Operators in wet gloves open and close the tank of a crop sprayer at every refill. The tank's neck has an M48 x 2 external thread. With z measured along its axis from the tank's wall, the thread runs from z = 7.15 to the top face at z = 22, and a 52 mm flange lies below z = 3.

Design the cap. It has to carry a flat FKM seal, 36 mm inside, 48.8 mm outside and 2 mm thick, to be squeezed to 1.6 mm, and the seal must stay in when the cap is off. A breather valve with a 4 mm long M5 thread and an 8 mm hexagon screws in from outside, so the pump doesn't suck the tank in.

There is free room of 74 mm diameter round the axis. It meets pesticides and sun. 150 a year.

Grip comes first. The cap is 62 mm across, which leaves 6 mm all round within the 74 mm, and has sixteen round flutes 1.2 mm deep for wet gloves.

HDPE stands the chemicals. At 150 a year I turn the cap from bar and mill the flutes, since a mould with a thread core would cost too much.

The skirt reaches down to z = 8, well clear of the flange, and has over 11 mm of thread, more than five turns. The wall outside the thread is 7 mm, or 5.8 mm at a flute.

Inside, the floor lies at z = 23.6, so the seal is 1.6 mm thick when it closes on the neck. Above the thread is a 48.5 mm recess. The 48.8 mm seal is slightly too big for it and holds itself in.

The top is dished 1 mm, with a hole in the middle for the breather. There the roof is 4.4 mm thick, enough for all of its 4 mm thread.

The model, in OpenSCAD:

```openscad
// Filler cap.

$fn = 96;
eps = 0.01;

FILLER_D = 48;
FILLER_H = 22;
CAP_D = 62;
CAP_Z = 8;
CAP_TOP = 29;
CAP_DISH_D = 36;
CAP_DISH = 1;
CAP_FLUTES = 16;
CAP_FLUTE_D = 8;
CAP_SEAL_SQUEEZED = 1.6;
CAP_RELIEF_D = 48.5;
CAP_RELIEF_W = 4.15;

CAP_FLOOR = FILLER_H + CAP_SEAL_SQUEEZED;
CAP_OUTSIDE = [
    [CAP_D / 2 - 1, CAP_Z],
    [CAP_D / 2, CAP_Z + 1],
    [CAP_D / 2, CAP_TOP - 2],
    [CAP_D / 2 - 2, CAP_TOP]
];

module flutes() {
    for (k = [0 : CAP_FLUTES - 1])
        rotate([0, 0, 360 * k / CAP_FLUTES])
            translate([CAP_D / 2 + CAP_FLUTE_D / 2 - 1.2, 0, 0])
                cylinder(d = CAP_FLUTE_D, h = CAP_TOP + eps);
}

module cap() {
    difference() {
        rotate_extrude()
            polygon(concat([[0, CAP_Z]], CAP_OUTSIDE, [[0, CAP_TOP]]));
        cylinder(d = FILLER_D, h = CAP_FLOOR - eps);
        translate([0, 0, CAP_FLOOR - CAP_RELIEF_W])
            cylinder(d = CAP_RELIEF_D, h = CAP_RELIEF_W);
        translate([0, 0, CAP_TOP - CAP_DISH])
            cylinder(d = CAP_DISH_D, h = CAP_DISH + eps);
        cylinder(d = 5, h = CAP_TOP); // for the vent
        flutes();
    }
}

cap();
```
